- Stiffens the fold between a mower's upright side web and the foot that carries its track beam.
- Datum: the inside corner where the web's outer face meets the foot's top. The fold there has an inner radius of 4 mm.
- The foot is 4 mm steel, reaches 88 mm out and is 160 mm long. The track beam is welded under it from 28.5 mm outward.
- A 30 x 30 mm box tube lies in the corner and ends against this part, which should close it.
- Load: 60 N m of roll from the track, doubled for bumps, tending to open or close the fold.
- Wet grass and mud.
- Quantity: 1,200 a year.

Without help the fold would yield: 120 N m on a section 160 mm long and 4 mm thick gives 281 MPa, and S235 yields at 235. A flat triangle standing across the fold solves this with one laser-cut piece of 4 mm S235, welded to the web, the foot and the tube's end.

It stands 56 mm up the web and reaches 80 mm along the foot, 8 mm short of the edge, so the weld can run round its end. At the beam's inner edge it is still 41 mm high. There the plate alone has a modulus of 4 × 41² / 6 = 1,120 mm³ and sees 107 MPa.

The sloping edge is about 40 mm high where the tube ends, so the 30 mm tube is covered. The inner corner is cut off by 6 mm to clear the fold's 4 mm radius, which leaves a slit under 1 mm wide at the tube's corner. The tips end in short 6 mm flats.

The part in CadQuery (millimetres):

```python
"""Gusset."""

import cadquery as cq

PLATE = 4
FRAME_X = 352
FOOT_X = 440
GUSSET_H = 56

reach = FOOT_X - FRAME_X - 8
gusset = (
    cq.Workplane("XY")
    .polyline([(6, 0), (reach, 0), (reach, 6), (6, GUSSET_H), (0, GUSSET_H), (0, 6)])
    .close()
    .extrude(PLATE)
    .edges(cq.selectors.NearestToPointSelector((reach, 6, PLATE / 2)))
    .fillet(2)
    .edges(cq.selectors.NearestToPointSelector((6, GUSSET_H, PLATE / 2)))
    .fillet(2)
)

result = gusset
```
